- Flat pressure piece in a small friction clutch, one at each end of a stack of disc springs. 4 a year.
- Shaft: 5.95 mm across, with one flat 2.5 mm from its axis. The piece must slide along it but turn with it.
- One piece presses a bronze gear against a steel flange 14 mm across; the gear slips under it when the drive is blocked. The other rests on a retaining clip 9 mm across.
- Springs: 12.5 mm outside, 6.2 mm bore, pressing with 150 N. Either edge of a spring may bear on the piece.
- Friction torque on the piece next to the gear: 0.125 N m.
- Greased; indoors.

A D-shaped hole answers the main demand: it slides along the shaft, and its flat keeps it from turning. Without that, the slipping gear would drag the springs and clip round.

The hole is 6.1 mm across with the flat at 2.56 mm, so it clears the shaft by little. It must not be larger, because the inner edge of a spring with a 6.2 mm bore has to land on the plate.

The outside is 14 mm, equal to the flange opposite, so both faces of the gear rub over the same ring. It also covers the springs' 12.5 mm.

The flat's end takes the torque: 0.125 N m at about 1.6 mm is 78 N on an edge 1 mm thick. That calls for steel, and 304 stays clean without a coating. The shape is flat, so it is laser-cut from 1 mm sheet and tumbled to take the burr off the rubbing face.

CAD program (build123d, mm):

```python
"""Thrust plate."""

from build123d import *

CLUTCH_SEAT = 6
CLUTCH_FLANGE = (14, 0.9)
CLUTCH_FLAT = 2.5
THRUST = 1
ON_BASE = (Align.CENTER, Align.CENTER, Align.MIN)


def post(spots, d, z0, z1, mode=Mode.ADD):
    """Upright cylinders, or holes."""
    with Locations(*[(x, y, z0) for x, y in spots]):
        Cylinder(d / 2, z1 - z0, align=ON_BASE, mode=mode)


with BuildPart() as part:
    with BuildSketch():
        Circle(CLUTCH_SEAT / 2 + 0.05)
        with Locations((0, -CLUTCH_FLAT - 0.06)):
            Rectangle(10, 10, align=(Align.CENTER, Align.MIN), mode=Mode.INTERSECT)
    post([(0, 0)], CLUTCH_FLANGE[0], 0, THRUST)
    extrude(amount=THRUST, mode=Mode.SUBTRACT)

result = part.part
```
